The last gear in each main drive of our painting robot is yours. It meshes with a spur pinion of 17 teeth, module 2.5, 20 degrees, at 161.25 mm between centres.

Axial positions are from the motor's mounting face. The pinion's teeth run from 48 to 85. The wheel goes on a shaft of 104 mm, against a flange of 146 mm whose face is at 62, with eight M10 threads on a 125 mm circle. In the drive that slews the robot on its base the shaft stands the other way round, with that face at 70, and the wheel goes on turned over. The casing leaves a radius of 148. Peak torque is 1,800 N m and rated torque 835, in both directions, in oil, with many reversals. Play in the mesh shows at the gun, so it has to stay near 0.1 mm. Every robot has three, which makes 900 a year.

The centre distance and the pinion fix 112 teeth on a 280 mm pitch circle. At 1,800 N m the teeth carry 12.9 kN. With a face 32 mm wide, inside the pinion's 37, the root sees about 360 MPa. With constant reversals that calls for case-hardened 16MnCr5. The blank is a ring forging, turned and then hobbed, and the bore is ground after hardening. The flanks must be ground then too, or hardening distortion uses up the 0.1 mm of play.

Only the rim needs the full width. It keeps 14 mm under the tooth roots. A 14 mm web joins it to the bore, from the flange's face at 62 to 76, and has eight 25 mm holes to save weight.

The 104 mm bore centres the wheel, and eight M10 screws of class 12.9 clamp the web to the flange. At 45 kN each, friction holds 8 × 45 × 0.12 × 62.5 = 2,700 N m, so the screws aren't loaded in shear. The tip circle is 285 mm, which clears the casing by 5.5 mm.

The model, in FreeCAD:

```python
"""Bull wheel."""

import math
import FreeCAD as App
import Part
from FreeCAD import Vector

Z = Vector(0, 0, 1)


def polar(r, angle):
    return Vector(r * math.cos(math.radians(angle)), r * math.sin(math.radians(angle)), 0)


def ring(r, count, start=0):
    return [polar(r, start + 360 * k / count) for k in range(count)]


LEAD_IN = 0.5
BACKLASH = 0.02
PRESSURE_ANGLE = 20
MODULE = 2.5
TEETH = 112
Z0, Z1 = 50, 82
WEB_Z = (62, 76)
WHEEL_BOLTS = ring(62.5, 8)


def half_gap(module, teeth, radius, backlash):
    """Half the angle of an involute tooth gap at a radius, in degrees."""
    pitch, alpha = module * teeth / 2, math.radians(PRESSURE_ANGLE)
    at = math.acos(min(1, pitch * math.cos(alpha) / radius))
    return math.degrees((math.pi * module / 2 + backlash) / (2 * pitch) - (math.tan(alpha) - alpha) + (math.tan(at) - at))


def cut_teeth(blank):
    """Spur teeth, with the first one on +x."""
    pitch = MODULE * TEETH / 2
    root, over = pitch - 1.25 * MODULE, pitch + 1.05 * MODULE

    def flank(gap, side):
        return [polar(r, 360 * (gap + 0.5) / TEETH + side * half_gap(MODULE, TEETH, r, MODULE * BACKLASH)) for r in (root, pitch, over)]

    edges = []
    for gap in range(TEETH):
        down, up = flank(gap, -1), flank(gap, 1)
        edges += [
            Part.Arc(down[2], down[1], down[0]).toShape(),
            Part.LineSegment(down[0], up[0]).toShape(),
            Part.Arc(up[0], up[1], up[2]).toShape(),
            Part.LineSegment(up[2], flank(gap + 1, -1)[2]).toShape(),
        ]
    teeth = Part.Face(Part.Wire(edges)).extrude(Z * (Z1 + 1))
    return blank.common(teeth)


# The (radius, z) section, with a lead-in on every outside corner
tip, rim, bore = MODULE * (TEETH + 2) / 2, 245 / 2, 104 / 2
section = [
    (tip - LEAD_IN, Z0), (tip, Z0 + LEAD_IN),
    (tip, Z1 - LEAD_IN), (tip - LEAD_IN, Z1),
    (rim + LEAD_IN, Z1), (rim, Z1 - LEAD_IN),
    (rim, WEB_Z[1]),
    (bore + LEAD_IN, WEB_Z[1]), (bore, WEB_Z[1] - LEAD_IN),
    (bore, WEB_Z[0] + LEAD_IN), (bore + LEAD_IN, WEB_Z[0]),
    (rim, WEB_Z[0]),
    (rim, Z0 + LEAD_IN), (rim + LEAD_IN, Z0),
]
profile = Part.makePolygon([Vector(r, 0, z) for r, z in section + section[:1]])
blank = Part.Face(profile).revolve(Vector(0, 0, 0), Z, 360)
# The seam of the blank lies in a tooth gap
blank.rotate(Vector(0, 0, 0), Z, 180 / TEETH)

wheel = cut_teeth(blank)

holes = [Part.makeCylinder(11 / 2, Z1, at) for at in WHEEL_BOLTS]
holes += [Part.makeCylinder(25 / 2, Z1, at) for at in ring(98, 8, 22.5)]

result = wheel.cut(holes)
Part.show(result)
```
